At the top of a thermoelectric cooling core, the 14 mm gap between two heat-sink bases has to be shut against damp air beside the cold plate, while a bundle of leads still gets out. The opening runs 33 mm inwards from the sinks' outer edge to the cold plate. Four AWG20 and four AWG26 leads rise through it, centred 13 mm from that outer edge, directly under a grommet with a 7.5 mm bore. Sealant may be used round the leads. One core is built per chiller, 2,000 a year.

The plug must fill an uneven gap and stop vapour, so I cut it from 6 mm closed-cell foam with a steel-rule die.

It is 17 mm wide for a 14 mm gap, and the 3 mm of squeeze holds it between the sinks. Its 33.5 mm length presses lightly on the cold plate's edge.

A 7 mm hole sits 13 mm from the outer end, in line with the grommet above, so the leads run straight up. The eight leads fill less than half of it. That leaves room to thread them through and to work sealant in between, which foam alone could not close. Before it is squeezed, the plug has 5 mm of foam on each side of the hole.

The part in CadQuery (millimetres):

```python
"""Lead plug. The core plug that the leads pass; the sealant round them is undrawn.
The origin is the middle of the plug's underside, and its outer end lies at -y."""

import cadquery as cq

CORE_Y = -24
BASE_W = 114
FOAM_T = 6
PLUG_W = 17
PLUG_L = 33.5
GROMMET_Y = -68
PLUG_Y = CORE_Y - (BASE_W - PLUG_L) / 2


def make_core_plug():
    """Closed-cell foam, squeezed between the sinks; shuts an end of their gap beside the cold plate"""
    return (
        cq.Workplane("XY")
        .box(PLUG_W, PLUG_L, FOAM_T, centered=(True, True, False))
        .edges("|Z")
        .fillet(1)
    )


result = (
    make_core_plug()
    .faces(">Z")
    .workplane(origin=(0, GROMMET_Y - PLUG_Y, 0))
    .hole(7)
)
```
